Behind an oven's front panel, a steel hoop runs round the hot chamber at up to 200 °C. Insulation has to fill the space between hoop and panel. It is fitted from the sides after the chamber is welded, when a flange of 334 x 309 already closes the front. Two equal pieces make the ring, the second turned by 180° about the axis. 800 pieces a year.

Datum: chamber axis, on the hoop's front face; x across, y up.

- Chamber outside: 306 x 281, corner radius 15.
- Panel's back: 20 in front.
- Outer insulation laps over the ring at x ±188 and y ±175.5.
- Spacer, 10 diameter, from hoop to panel at (15, 166.5) for this piece.
- Weld beads on the hoop: up to 5 high and wide along the chamber, and along the hoop's joints at x = 0.

It must not shed dust.

The welded flange is larger than the chamber behind it, so a closed ring can't be slipped on. I split it at x = 0 into two C-shaped halves that slide in from the sides.

Ceramic fibre board stands the heat and keeps its shape. It is routed flat, 20 mm thick, to fill the gap between hoop and panel. The ring is 35 mm wide and ends where the outer insulation laps over it. Silicate paint binds the surface fibres.

The spacer needs a pocket. It runs in from the split end and is open to the outer edge, so the half can pass the spacer on its way in. It leaves 5 mm beyond the spacer and 3 mm below it, and its corner has a radius of 7.5 for the cutter.

A step of 5 x 5 mm along the chamber, and another at each split end, clears the weld beads. Without these steps the board would rock on the welds.

The part in build123d (millimetres):

```python
"""Collar mat. Half of the frame that keeps the hoop's heat from the front panel."""

from build123d import *

CHAMBER_W = 300
CHAMBER_H = 275
CHAMBER_T = 3
CHAMBER_R = 12
SHELL_Y, SHELL_Z = CHAMBER_W / 2 + CHAMBER_T, CHAMBER_H / 2 + CHAMBER_T  # outside, from the axis
RIB_T = 6
STAY_L = 20
STAY_XY = (15, 166.5)
HOOP_H = 35
WELD_LAND = 5  # room that the mats leave for a weld bead
MAT_SLOT, MAT_POCKET_R = RIB_T + 2 * WELD_LAND, 7.5
COLLAR_MAT_T = STAY_L
ON = (Align.CENTER, Align.CENTER, Align.MIN)


def patch(x0, x1, y0, y1, r=0):
    """A rectangle between limits."""
    with BuildSketch() as face:
        with Locations(((x0 + x1) / 2, (y0 + y1) / 2)):
            Rectangle(x1 - x0, y1 - y0)
        if r:
            fillet(face.vertices(), r)
    return face.sketch


def mouth_band(outer, inner=None):
    """The chamber's opening grown by outer, less the same grown by inner."""
    with BuildSketch() as band:
        RectangleRounded(CHAMBER_W + 2 * outer, CHAMBER_H + 2 * outer, CHAMBER_R + outer)
        if inner is not None:
            RectangleRounded(CHAMBER_W + 2 * inner, CHAMBER_H + 2 * inner, CHAMBER_R + inner, mode=Mode.SUBTRACT)
    return band.sketch


x, y = STAY_XY
with BuildPart() as mat:
    with BuildSketch():
        Rectangle(2 * (SHELL_Y + HOOP_H), 2 * (SHELL_Z + HOOP_H))
        add(mouth_band(CHAMBER_T), mode=Mode.SUBTRACT)
        add(patch(-MAT_SLOT, x + MAT_SLOT / 2 + 2, y - MAT_SLOT / 2, y + 2 * MAT_SLOT, MAT_POCKET_R), mode=Mode.SUBTRACT)  # for the stay
        split(bisect_by=Plane.YZ)
    extrude(amount=COLLAR_MAT_T)
    extrude(mouth_band(CHAMBER_T + WELD_LAND), amount=WELD_LAND, mode=Mode.SUBTRACT)
    Box(2 * WELD_LAND, 4 * SHELL_Z, WELD_LAND, align=ON, mode=Mode.SUBTRACT)  # over the seams between the hoop's halves

result = mat.part
```
